An electrode wire, 0.3 mm thick, is laced through a wall and steps down its outer face between holes 1 mm in diameter and 21 mm apart. Bare metal there would pass current and make gas on the wrong side, so each step needs insulating at up to 200 V in salty buffer with 20% alcohol, at 4 to 60 °C. The step lies in a channel 3.5 mm wide and 1.5 mm deep, nothing may stand above the wall's face, and with six steps in a product the yearly need is 18,000.

This is a straight piece of extruded FEP tube, cut to length. FEP stands the buffer and slides easily over the wire during lacing.

The outside diameter is 1.3. In a channel 1.5 deep the tube lies 0.2 below the wall's face, and it is too thick to be drawn through the 1 mm holes, so it stays in place without any fastening. The 0.5 bore passes the 0.3 wire freely and leaves a wall of 0.4.

The length is 21 - 2 x 0.6 = 19.8. The 0.6 left at each end gives the wire room to bend into its hole. A full 21 mm tube would cover half of each hole.

CAD program (build123d, mm):

```python
"""Link sleeve."""

from build123d import *

DISH_PITCH = 21
SLEEVE_D = 1.3
SLEEVE_SETBACK = 0.6
SLEEVE_BORE = 0.5
edges = [Edge.make_line((0, 0, 0), (0, 0, 2 * SLEEVE_SETBACK - DISH_PITCH))]
d = SLEEVE_D
bore = SLEEVE_BORE

with BuildPart(mode=Mode.PRIVATE) as part:
    with BuildSketch(Plane(edges[0] @ 0, z_dir=edges[0] % 0)):
        Circle(d / 2)
        if bore:
            Circle(bore / 2, mode=Mode.SUBTRACT)
    sweep(path=Wire(edges))

result = part.part
```
